Back half of a toy's head, styled outside, holding power and sound. Datum: middle of the front seam; x across, y up, z back.

- Hood: lip 0.7 mm thick and 0.8 mm high, 0.8 mm in from the outside; bosses for ST2.2 tapping screws end at (±19.5, 28.6, 2.8) and (±18, −12.3, 0.5).
- Two AAA cells along x at y = 12.3 and −4.3, z = 18.8, in opposite directions; pip 3.8 mm. Contact plates 9.6 mm high, 9 mm wide for one pole and 25.6 mm for two, backs at x = ±24.7; their 2.6 mm tags pass through the bay's floor. Reversed cells must not connect.
- Door: 52.5 × 39.3 mm, centred at y = 3.2. Lugs 8 mm wide at x = ±9.5 hook under z = 25.6; a 7.5 mm wide tab, underside z = 28.6, carries an M2 screw, kept in by a 4 mm clip, at (0, 26.7) into a 3 × 3 mm brass insert.
- Speaker: 28 × 5 mm, at y = 4, facing back.
- Board: 20 × 28 mm, back face z = 5.2; ST2.2 tapping screws at (20, −3.5) and (20, 17.5).
- Neck: 18 × 14 mm oval along y, flanged above y = −23.9.
- Ears: roots 8 × 5 mm enter at (±23, 34.1), tilted 36°.

Door and ears take 70 N. 200,000 yearly.

So many things have to sit in fixed relation here that I mould shell, battery bay and supports as one piece of ABS, with a 1.5 mm skin. Bay, door recess and screw wells open backward, and everything else opens to the seam, so two mould halves do it.

The bay's floor is a wall between cells and electronics. The speaker sits in a ring on its front and sounds through a ribbed 22 mm opening, past the cells. Shoulders before each plus plate leave 4.2 mm: the 3.8 mm pip passes, a cell's flat end does not. Plus and minus are sunk in the floor.

The door's lugs hook under flat ledges, which take a pull at its lower edge. The brass insert goes in from inside against a shoulder, so the screw pulls it tighter. Its hole is 2.7 mm wide and the insert is pressed in hot: in a hole as wide as the insert, 3 mm, the plastic wouldn't grip it, and the screw could turn it or push it into the head.

Under the neck's flange lies a floor, 2.2 mm thick at the seam, whose top slopes 14°, so this half slides on from behind. Left solid, this floor would be a lump up to 4.3 mm thick behind the neck's hole, nearly three times the skin, and the nape would show a sink mark. So eight grooves along z, open to the seam, leave 2 mm of floor under them and end at the skin. The ribs between them keep the slope and carry the flange; where they meet the skin they are 1 to 1.15 mm thick, 65 to 77% of it, so they may still mark it, but only faintly. Notches take the ears' roots, and ribs pinch them by 0.04 mm against rattling.

The part in build123d (millimetres):

```python
"""Rear head."""

import math
from functools import cache
from build123d import *

WALL = 1.5
RIB = 1.2
DRAFT = 0.6  # degrees, on bosses, wells and ribs
LIP_IN, LIP_H = 0.8, 0.8  # locating lip: its distance from the outside, and its height
PLAY = 0.1
PILOT_D, CLEAR_D, BOSS_D, WELL_D, TUBE_D = 1.8, 2.4, 4.4, 4.5, 6.9
NECK_W = 18
NECK_L = 14
NECK_SLOPE = 14
HEAD_W, HEAD_UP, HEAD_DOWN, HEAD_FULL = 40, 41.5, 27, (2, 2.9)  # half sizes; 2 is an ellipse, 3 is full
HEAD_BACK, BACK_FULL = 42, (2.55, 1.95)  # at the crown and at the nape
NECK_SEAT, NECK_GRIP = -26.2, 2.2  # the flat under the head, and its floor's thickness
GROOVES, GROOVE_PITCH, GROOVE_W, GROOVE_FLOOR = 8, 3.1, 2.4, 2  # they core the neck's sloping floor, and leave this thickness under them
DOOR_W, DOOR_TOP, DOOR_BOTTOM, DOOR_CORNER, DOOR_GAP, LEDGE = 52.8, 23, -16.6, 1.5, 0.15, 0.9
TAB_W = 7.5
TAB_Y = 26.7
TAB_Z = 28.6
NAIL_NOTCH = 1.6
CLIP_ROOM = 1
NUT_Z = 26.7
WELL_BLEND = 0.3
LUG_X = 9.5
LUG_W = 8
LUG_Z = 25.6
TOP_WELLS, TOP_WELL_Z = (19.5, 28.6), 4.3
LOW_WELLS, LOW_WELL_Z = (18, -12.3), 2  # under the door
BAY_Y, BAY_FLOOR, BAY_STEP, CELL_PITCH, CELL_Z, SOUND_D = 4, 13.5, 19.5, 16.6, 18.8, 22
CELL_BAY = 10.8
CONTACT_X, CONTACT_W, CONTACT_H, CONTACT_T = 24.7, 9, 9.6, 0.4
SHOULDER_T, PLUS_GAP, MINUS_GAP = 1.2, 4.2, 5  # shoulders hold the plates upright; at plus only the pip passes between them
SIGN, SIGN_X = (5, 1.1, 0.3), 18.5  # length, stroke and depth of the polarity signs in the bay's floor
TAG_W = 2.6
BOARD_AT = (20, 7, 4)
BOARD_T = 1.2
BOARD_HOLES = 10.5
EAR_AT = (27.2, 39.9)
EAR_TILT = 36
EAR_SEAT = 7.2
ROOT_W = 8
ROOT_L = 2.3
ROOT_HEAD = (12, 3)
ROOT_T = 2.5
ROOT_RIBS, ROOT_PINCH = 5.4, 0.04  # ribs in both head shells pinch the root
SPEAKER_D = 28
SPEAKER_RIM = 2
NUT_D, NUT_H, NUT_GRIP = 3, 3, 0.3  # heat-set brass nut, M2, and how much narrower its hole is


def tan(degrees):
    return math.tan(math.radians(degrees))


def pair(x, *rest):
    return [(-x, *rest), (x, *rest)]


def post(at, z0, z1, d):
    """A boss, pin or hole along z: d across at z0, and widening with the draft toward z1."""
    return Solid.make_cone(d / 2, d / 2 + abs(z1 - z0) * tan(DRAFT), abs(z1 - z0), Plane((at[0], at[1], z0), z_dir=(0, 0, z1 - z0)))


def rod(at, z0, z1, d):
    """A plain round seat or journal along z."""
    return Solid.make_cylinder(d / 2, abs(z1 - z0), Plane((at[0], at[1], min(z0, z1))))


def block(x0, x1, y0, y1, z0, z1):
    return Solid.make_box(abs(x1 - x0), abs(y1 - y0), abs(z1 - z0), Plane((min(x0, x1), min(y0, y1), min(z0, z1))))


def prism(face, z0, z1):
    return Solid.extrude(face.moved(Pos(0, 0, z0)), (0, 0, z1 - z0))


def drafted(face, z0, z1, angle=DRAFT):
    """The face at z0, extruded to z1 and narrowing with the draft."""
    return Solid.extrude_taper(face.moved(Pos(0, 0, z0)), (0, 0, z1 - z0), angle)


def rib(x0, x1, y0, y1, z0, z1):
    """A rib or slot of this size at z0, which narrows toward z1."""
    return drafted(Face.make_rect(abs(x1 - x0), abs(y1 - y0), Plane(((x0 + x1) / 2, (y0 + y1) / 2, 0))), z0, z1)


def lead_in(at, z, way, d, size=0.3):
    """The chamfer at the mouth of a hole that runs from z along way."""
    return Solid.make_cone(d / 2 + 2 * size, d / 2 - size, 3 * size, Plane((at[0], at[1], z - way * size), z_dir=(0, 0, way)))


def pilot(at, mouth, floor):
    """The cored hole for a tapping screw."""
    return post(at, floor, mouth, PILOT_D - 2 * abs(floor - mouth) * tan(DRAFT)).fuse(lead_in(at, mouth, math.copysign(1, floor - mouth), PILOT_D))


def well(at, seat, mouth):
    """A screw's well, with the hole through its floor."""
    return post(at, seat, mouth, WELL_D).fuse(rod(at, (seat + mouth) / 2, seat - math.copysign(WALL + 0.5, mouth - seat), CLEAR_D))


def mouths(part, places, reach):
    """The edges in which holes at these places meet a curved skin."""
    skin = part.faces().filter_by(GeomType.BSPLINE).sort_by(SortBy.AREA)[-1]
    return [edge for edge in skin.edges() if any(all(math.dist(tuple(edge @ t)[:2], at) < reach for t in (0, 0.5, 1)) for at in places)]


def neck_outline(wide=0.0, long=None):
    with BuildSketch() as outline:
        SlotOverall(NECK_W + 2 * wide, NECK_L + 2 * (wide if long is None else long))
    return outline.face()


def dome(wide, up, down, deep, outline, full, rim=0.0):
    """Half an egg on z = 0 that rises to z = deep, or hangs if deep is negative, and is carried on by rim past z = 0.
    outline: how full it is above and below its widest line; full: how full its profile is at the top and at the bottom."""
    def point(u, v):
        k = 2 / (1 + u * u + v * v)
        x, y, z = k * u, k * v, k - 1
        n = outline[y < 0]
        r = (abs(x) ** n + abs(y) ** n) ** (1 / n)
        m = (full[0] + full[1]) / 2 + (full[0] - full[1]) / 2 * (y / r if r else 0)
        size = (r ** m + abs(z) ** m) ** (1 / m)
        lean = 1 - z / size * abs(deep) * tan(DRAFT) / wide
        return Vector(x * wide * lean, y * (down if y < 0 else up) * lean, z * deep) / size

    steps = [k / 12 for k in range(-17, 18)]
    skin = Face.make_surface_from_array_of_points([[point(u, v) for u in steps] for v in steps], tol=wide / 5000, min_deg=3, max_deg=3)
    blank = block(-wide - 5, wide + 5, -down - 5, up + 5, -math.copysign(rim, deep), deep + math.copysign(5, deep))
    return min(blank.split(skin, Keep.ALL), key=lambda s: s.bounding_box().size.X)


@cache
def head_back(inset=0.0, rim=0.0):
    return dome(HEAD_W - inset, HEAD_UP - inset, HEAD_DOWN - inset, HEAD_BACK - inset, HEAD_FULL, BACK_FULL, rim)


def rim_of(half):
    return half.faces().filter_by(GeomType.PLANE)[0]


def rebate(half):
    """The step inside a rear shell's rim; half is the dome that gives its outline."""
    return Solid.extrude(rim_of(half).moved(Pos(0, 0, -1)), (0, 0, 1 + LIP_H + PLAY))


EARS = [Location((side * EAR_AT[0], EAR_AT[1], 0), (0, 0, -side * EAR_TILT)) for side in (-1, 1)]


def neck_seat(way, inside):
    """The floor that the neck's flange holds, in the half that lies toward way."""
    top, rise = NECK_SEAT + NECK_GRIP, 9 * tan(NECK_SLOPE if way > 0 else DRAFT)
    steps = ((0, 12.8, top), (9, 12.9, top + rise), (25, 13.1, top + rise + 0.2))
    return Solid.make_loft([Wire.make_polygon([(x, y, way * z) for x, y in ((-wide, -30), (wide, -30), (wide, high), (-wide, high))]) for z, wide, high in steps], ruled=True) & inside


def seat_grooves():
    """Grooves that core the neck's floor from the seam, and leave ribs under the flange."""
    places = [(k + 0.5) * GROOVE_PITCH for k in range(-GROOVES // 2, GROOVES // 2)]
    return [rib(x - GROOVE_W / 2, x + GROOVE_W / 2, NECK_SEAT + GROOVE_FLOOR, NECK_SEAT + 6, -1, 25) for x in places]


def neck_hole(out):
    return prism(neck_outline(out), 0, 12).moved(Location((0, NECK_SEAT + 5, 0), (90, 0, 0)))


def ear_notches():
    return [block(-ROOT_W / 2 - PLAY, ROOT_W / 2 + PLAY, -EAR_SEAT - 3.2, 1, -ROOT_T, ROOT_T).moved(place) for place in EARS]


def ear_ribs(way):
    """Ribs that pinch the head of each ear's root, in the half that lies toward way."""
    half, low = RIB / 2 + 0.2, -EAR_SEAT - ROOT_L - ROOT_HEAD[1]
    return Compound([rib(x - half, x + half, low, -EAR_SEAT, 25 * way, (ROOT_T - ROOT_PINCH) * way).moved(place) for place in EARS for x in (-ROOT_RIBS, ROOT_RIBS)])


def head_openings(way):
    """The flat under the head, the neck's hole and the notches for the ears."""
    flat = Solid.extrude(Face(Wire.make_polygon([(-30, NECK_SEAT - 2 * tan(DRAFT), -2 * way), (-30, NECK_SEAT + 20 * tan(DRAFT), 20 * way), (-30, -40, 20 * way), (-30, -40, -2 * way)])), (60, 0, 0))
    return [flat, neck_hole(PLAY), *ear_notches()]


def door_outline(out=0.0):
    with BuildSketch() as outline:
        with Locations((0, (DOOR_TOP + DOOR_BOTTOM) / 2)):
            Rectangle(DOOR_W + 2 * out, DOOR_TOP - DOOR_BOTTOM + 2 * out)
        chamfer(outline.vertices(), DOOR_CORNER + out * 0.6)
    return outline.face()


def tab_outline(out=0.0, longer=0.0):
    with BuildSketch() as outline:
        with Locations((0, TAB_Y + longer)):
            Circle(TAB_W / 2 + out)
            Rectangle(TAB_W + 2 * out, TAB_Y + longer - DOOR_TOP + LEDGE + 0.2 + out, align=(Align.CENTER, Align.MAX))
    return outline.face()


CELL_YS = (BAY_Y + CELL_PITCH / 2, BAY_Y - CELL_PITCH / 2)
PLUS_ENDS = (-1, 1)  # the end of the bay at which each cell has its pip
CONTACT_SEATS = [(-1, CELL_YS[0], CONTACT_W + PLAY), (-1, CELL_YS[1], CONTACT_W + PLAY), (1, BAY_Y, CONTACT_W + CELL_PITCH + PLAY)]  # end, middle, width
POLES = [(end, y, end == plus) for y, plus in zip(CELL_YS, PLUS_ENDS) for end in (-1, 1)]  # end, middle, is it plus
PLATE_X = CONTACT_X - CONTACT_T
BOARD_SCREWS = [(BOARD_AT[0], BOARD_AT[1] + side * BOARD_HOLES) for side in (-1, 1)]
BAY_BACK = BAY_FLOOR - WALL
SPEAKER_Z = BAY_BACK - 1


def lug_windows():
    """The room for the door's lugs, under their flat ledges."""
    return [rib(x - LUG_W / 2 - 0.6, x + LUG_W / 2 + 0.6, DOOR_BOTTOM - 3, DOOR_BOTTOM + LEDGE + 1.1, BAY_BACK - 1, LUG_Z) for x in (-LUG_X, LUG_X)]


def contact_seat(end, y, wide):
    """Shoulders in front of a plate and a rib behind each pole, over the plate's whole height."""
    low, top, back = BAY_FLOOR - 0.5, BAY_FLOOR + CONTACT_H, PLATE_X - PLAY / 2
    poles = sorted((at, PLUS_GAP if plus else MINUS_GAP) for side, at, plus in POLES if side == end and abs(at - y) < wide / 2)
    edges = [y - wide / 2 - RIB, *[at + side * gap / 2 for at, gap in poles for side in (-1, 1)], y + wide / 2 + RIB]
    shoulders = [rib(end * (back - SHOULDER_T), end * back, y0, y1, low, top) for y0, y1 in zip(edges[::2], edges[1::2])]
    sides = [rib(end * (back - SHOULDER_T), end * DOOR_W / 2, y + side * wide / 2, y + side * (wide / 2 + RIB), low, top) for side in (-1, 1)]
    return [*shoulders, *sides, *[rib(end * CONTACT_X, end * DOOR_W / 2, at - RIB / 2, at + RIB / 2, low, top) for at, _ in poles]]


inside, recess = head_back(WALL / 2), drafted(door_outline(0.25), 45, 15)
with BuildPart() as head:
    add(head_back())
    add([head_back(WALL, 1), rebate(head_back(LIP_IN - PLAY))], mode=Mode.SUBTRACT)
    bay = [drafted(door_outline(0.65), 45, BAY_BACK), drafted(door_outline(1.2), 45, BAY_STEP)]  # its wall is thicker round the door's recess
    add([wall.cut(*lug_windows()) & inside for wall in bay])
    add(Compound([rib(x - LUG_W / 2 - RIB, x + LUG_W / 2 + RIB, DOOR_BOTTOM - 4, DOOR_BOTTOM, 40, LUG_Z) for x in (-LUG_X, LUG_X)]) & inside)  # ledges for the door's lugs
    add(drafted(tab_outline(RIB + 0.3, NAIL_NOTCH), 45, TAB_Z - WALL) & inside)
    add(post((0, TAB_Y), NUT_Z - NUT_H, TAB_Z - 1, 7))
    add(ear_ribs(1) & inside)
    add([post(at, TOP_WELL_Z - WALL, 40, TUBE_D) & inside for at in pair(*TOP_WELLS)])
    add([post(at, LOW_WELL_Z - WALL, BAY_FLOOR, TUBE_D) for at in pair(*LOW_WELLS)])
    add([post(at, BOARD_AT[2] + BOARD_T, BAY_FLOOR - 0.5, BOSS_D) for at in BOARD_SCREWS])
    add(neck_seat(1, head_back(WALL / 3)).cut(*seat_grooves()))  # the grooves end at the skin
    with BuildSketch(Plane.XY.offset(BAY_BACK)):  # the speaker's ring seat
        with Locations((0, BAY_Y)):
            Circle(SPEAKER_D / 2 + PLAY + RIB)
            Circle(SPEAKER_D / 2 - SPEAKER_RIM, mode=Mode.SUBTRACT)
    extrude(amount=-2.8)
    add(rod((0, BAY_Y), 0, SPEAKER_Z, SPEAKER_D + 2 * PLAY), mode=Mode.SUBTRACT)
    add(recess.cut(head_back(WALL + DOOR_GAP)), mode=Mode.SUBTRACT)  # the door's recess
    add((recess & block(-40, 40, -40, DOOR_BOTTOM + 7, 0, 50)).cut(head_back(WALL + 1.3)), mode=Mode.SUBTRACT)  # deeper where the door swings
    add(drafted(door_outline(-LEDGE + 0.15), 45, BAY_FLOOR), mode=Mode.SUBTRACT)
    add(drafted(tab_outline(DOOR_GAP + 0.15, NAIL_NOTCH), 45, TAB_Z), mode=Mode.SUBTRACT)
    for y in CELL_YS:  # guides for the cells
        for end in (-1, 1):
            add([rib(end * (SOUND_D / 2 + 0.2), end * 14.5, y + side * CELL_BAY / 2, y + side * (CELL_BAY / 2 + 1.25), BAY_FLOOR - 0.5, CELL_Z + 1) for side in (-1, 1)])
    add([recess & rib(x - LUG_W / 2 - 0.6, x + LUG_W / 2 + 0.6, DOOR_BOTTOM - 3, DOOR_BOTTOM + 3, 40, LUG_Z) for x in (-LUG_X, LUG_X)], mode=Mode.SUBTRACT)  # notches for the lugs
    add([piece for seat in CONTACT_SEATS for piece in contact_seat(*seat)])
    add([block(end * (CONTACT_X - RIB), end * CONTACT_X, y - TAG_W / 2 - PLAY, y + TAG_W / 2 + PLAY, BAY_BACK - 0.5, BAY_FLOOR + 1) for end, y, _ in POLES], mode=Mode.SUBTRACT)  # slots for the tags
    with BuildSketch(Plane.XY.offset(BAY_FLOOR)):  # plus and minus, as toy standards ask
        for end, y, plus in POLES:
            with Locations((end * SIGN_X, y)):
                Rectangle(SIGN[0], SIGN[1])
                if plus:
                    Rectangle(SIGN[1], SIGN[0])
    extrude(amount=-SIGN[2], mode=Mode.SUBTRACT)
    with BuildSketch(Plane.XY.offset(BAY_BACK - 0.5)):  # sound passes between and beside the cells
        with Locations((0, BAY_Y)):
            Circle(SOUND_D / 2)
            with GridLocations(SOUND_D / 4, 0, 3, 1):
                Rectangle(RIB, SOUND_D + 2, mode=Mode.SUBTRACT)
    extrude(amount=WALL + 1, mode=Mode.SUBTRACT)
    add([*[well(at, TOP_WELL_Z, 40) for at in pair(*TOP_WELLS)], *[well(at, LOW_WELL_Z, BAY_FLOOR + 1) for at in pair(*LOW_WELLS)]], mode=Mode.SUBTRACT)
    add([pilot(at, BOARD_AT[2] + BOARD_T, BAY_BACK) for at in BOARD_SCREWS], mode=Mode.SUBTRACT)
    add([rod((0, TAB_Y), 20, TAB_Z + 1, CLEAR_D), rod((0, TAB_Y), TAB_Z - CLIP_ROOM, TAB_Z + 1, WELL_D + 0.5), rod((0, TAB_Y), 20, NUT_Z, NUT_D - NUT_GRIP)], mode=Mode.SUBTRACT)
    fillet(mouths(head.part, pair(*TOP_WELLS), WELL_D), WELL_BLEND)
    add(head_openings(1), mode=Mode.SUBTRACT)

result = head.part
```
